Six of these bars carry the sitter on a fold-up wall seat, and their rear ends stop it when it is level. Positions are from the pivot axis, with the seat open.

- Pivot: an 8 mm rod, held in fixed 8.2 mm bores.
- Fixed uprights on both sides leave a 26 mm slot and reach 14 mm ahead of and behind the axis. Keep 1 mm free each side.
- Front end: butts on a rail 288 mm ahead, with two glued 8 x 40 mm dowels, 6 mm above and below the axis, half in each piece.
- Stop: the flat underside of a fixed rail, 13.1 mm up, starting 14 mm behind the axis.
- Wall: 36 mm behind the axis; never touched in the quarter turn up.
- Folded, the bar lies against the rail's front face, flush with the uprights.
- Load with the sitter on the middle of the front edge, shared evenly: 50 N m at the pivot, 2.4 kN at the stop. Loaded, the bar must be level.
- Wet use; 120,000 a year.

The slot and the uprights' depth give a 24 x 28 mm bar. In beech, 50 N m at the 8.5 mm bore makes about 16 MPa, far below its bending strength.

The tail is the hard part. It runs 27 mm behind the axis, which gives 13 mm of contact under the rail: 8.2 MPa at 2.4 kN, close to denting. Its upper corner swings at 30.2 mm and clears the wall by 5.8 mm. That corner stays square so as to bear fully, while the lower one is rounded by 5 mm, because it faces the room when folded.

The stop face is milled flat 13.5 mm above the axis, 0.4 mm more than the rail's height. The load takes up 0.35 mm of play in the two bores, which brings the bar level. The flat starts 12 mm behind the axis, so the rail's edge never meets the run-out.

The bar is moulded. A router then cuts the bore and stop face from one zero, and a jig guides the two 21 mm deep dowel holes.

The model, in CadQuery:

```python
"""Inner slat. Its tail bears under the lower wall rail."""

import cadquery as cq

EDGE_R = 2  # on the edges of all bars
BAR_W, BAR_D = 24, 28
STOP_Z = BAR_D / 2 - 0.5  # from the pivot to a tail's stop face, which is milled flat over nearly its whole width
REACH = 288  # from the pivot to the slats' front ends
TAIL = 27  # from the pivot to an inner slat's end
TAIL_R = 5  # on the tail's lower edge; the upper one stays square, to bear on the stop
STOP_END, RUN_OUT_R = 12, 8  # the stop face runs out this far behind the pivot
DOWEL_D = 8
DOWEL_L = 40
DOWEL_ZS = [-6, 6]
DOWEL_DEPTH = DOWEL_L / 2 + 1
BORE_D = 8.5


def slat(width, tail, lower_r, upper_r):
    """Origin on the pivot; the dowelled end points to +y."""
    bar = (
        cq.Workplane("XY")
        .box(width, tail + REACH, BAR_D, centered=(True, False, True))
        .translate((0, -tail, 0))
        .edges("|X and <Y and <Z")
        .fillet(lower_r)
    )
    if upper_r:
        bar = bar.edges("|X and <Y and >Z").fillet(upper_r)
    bar = bar.faces("|X").edges("not >Y").fillet(EDGE_R)
    return (
        bar.copyWorkplane(cq.Workplane("ZX", origin=(0, REACH, 0)))
        .pushPoints([(z, 0) for z in DOWEL_ZS])
        .hole(DOWEL_D, DOWEL_DEPTH)
        .copyWorkplane(cq.Workplane("YZ", origin=(width / 2, 0, 0)))
        .pushPoints([(0, 0)])
        .hole(BORE_D)
    )


stop = (
    cq.Workplane("YZ")
    .pushPoints([(-TAIL, STOP_Z + RUN_OUT_R)])
    .slot2D(2 * (TAIL - STOP_END + RUN_OUT_R), 2 * RUN_OUT_R)
    .extrude(BAR_W / 2, both=True)
)
inner = slat(BAR_W, TAIL, TAIL_R, 0).cut(stop)

result = inner
```
